A drone's battery rides on this deck, which also closes the electronics bay. Dimensions in mm from the craft's centre, x forward.

- It rests on eight posts, 6 in diameter, with M3 screws from above at x = 92.5, 31.5, -31.5 and -113, y = ±15.25.
- Battery: 1.6 kg, up to 3 g, held by a fabric strap round the deck's long edges.
- Propellers, 254 across, turn at deck height round (±136.5, ±164.2). Keep the edges at least 10 away from them.
- Two upright camera plates, 2 thick (up to 2.2 as sold), stand at y = ±10.5. Their upper tongues, at x = 59.5 to 63.5 and 79.5 to 82.5, must be held sideways.
- The camera between them is 19 wide and tilts up; leave its view open ahead of x = 86.
- A button on the board below, near the centre, must be reachable.
- Bare battery leads could touch the underside if their cover chafes.
- 1,000 a year.

With chafed leads in mind I want an insulator, and a light one: phenolic laminate, 2 mm thick, routed. The longest span between posts is 81.5 mm. If the whole 47 N sat in its middle, the two 13 mm strips beside the opening would see 47 × 81.5 / 4 / (26 × 2² / 6) = 55 MPa, which the laminate stands.

The deck is 45 mm wide, and the blades pass 17 mm from its rear corners. Its long edges need breaking after routing, so that they don't cut the strap.

Four openings, 19 mm wide, save mass, and the middle one, 50 mm long, gives access to the button. A bridge from x = 57 to 66 stays between the two front openings to carry the first pair of tongue slots. All four slots are 2.25 mm wide with round ends, because they only have to hold the plates sideways.

The nose is notched back to x = 86 between two horns, to leave the camera's view open ahead of there. The tail has a notch 17 mm wide.

The model, in OpenSCAD:

```openscad
// Top deck.

$fn = 96;

TOP_T = 2;
M3_CLEAR = 3.2;
POST_Y = 15.25;
NOSE_POST_X = 92.5;
MID_POST_X = 31.5;
TAIL_POST_X = -113;
MID_POSTS = [for (sx = [1, -1], sy = [1, -1]) [sx * MID_POST_X, sy * POST_Y]];
END_POSTS = [for (x = [NOSE_POST_X, TAIL_POST_X], sy = [1, -1]) [x, sy * POST_Y]];
NOSE = [[86, 9.8, 2], [NOSE_POST_X + 4.3, 11.2, 3.8], [NOSE_POST_X + 4.3, 19.4, 3.8]];  // x, y, corner radius
TOP_HALF = 22.5;
TOP_OUTLINE = concat(NOSE, [
    [72, TOP_HALF, 30], [-110, TOP_HALF, 4], [-126, 13, 3], [-126, 8.5, 2], [-111.5, 8.5, 3]
]);
WINDOW_W = 19;
WINDOW_R = 3;
TOP_WINDOWS = [[66, 79], [38, 57], [-25, 25], [-78.5, -38]];  // from x, to x
CAMERA_W = 19;  // the standard micro FPV camera, M2 pivots
CHEEK_T = TOP_T;
UPPER_TABS = [[59.5, 63.5], [79.5, 82.5]];
SHEET_PLAY = 0.25;
TAB_SLOT_W = CHEEK_T + SHEET_PLAY;

// The corners, then their mirror images on -y.
function all_round(half) = concat(
    half,
    [for (i = [len(half) - 1 : -1 : 0]) [half[i].x, -half[i].y, half[i].z]]
);

function unit(v) = v / norm(v);

// The arc of radius r that rounds the corner at c, between its neighbours a and b.
function corner_arc(a, c, b, r) =
    let (
        u = unit(a - c),
        v = unit(b - c),
        half_angle = acos(u * v) / 2,
        centre = c + unit(u + v) * r / sin(half_angle),
        from = c + u * r / tan(half_angle) - centre,
        start = atan2(from.y, from.x),
        turn = sign(u.y * v.x - u.x * v.y) * (180 - 2 * half_angle),
        steps = ceil($fn * abs(turn) / 360)
    )
    [for (i = [0 : steps]) centre + r * [cos(start + turn * i / steps), sin(start + turn * i / steps)]];

// A shape that is symmetric about x, from the rounded corners of its half.
module outline(half) {
    corners = all_round(half);
    n = len(corners);
    xy = [for (c = corners) [c.x, c.y]];
    polygon([
        for (i = [0 : n - 1])
            each corner_arc(xy[(i + n - 1) % n], xy[i], xy[(i + 1) % n], corners[i].z)
    ]);
}

module windows(spans) {
    for (span = spans)
        translate([(span[0] + span[1]) / 2, 0])
            offset(r = WINDOW_R)
                square([span[1] - span[0] - 2 * WINDOW_R, WINDOW_W - 2 * WINDOW_R], center = true);
}

module upper_tab_slots() {
    for (tab = UPPER_TABS, side = [-1, 1])
        hull()
            for (x = tab)
                translate([x, side * (CAMERA_W + CHEEK_T) / 2])
                    circle(d = TAB_SLOT_W);
}

linear_extrude(TOP_T)
    difference() {
        outline(TOP_OUTLINE);
        windows(TOP_WINDOWS);
        upper_tab_slots();
        for (post = concat(MID_POSTS, END_POSTS))
            translate(post)
                circle(d = M3_CLEAR);
    }
```
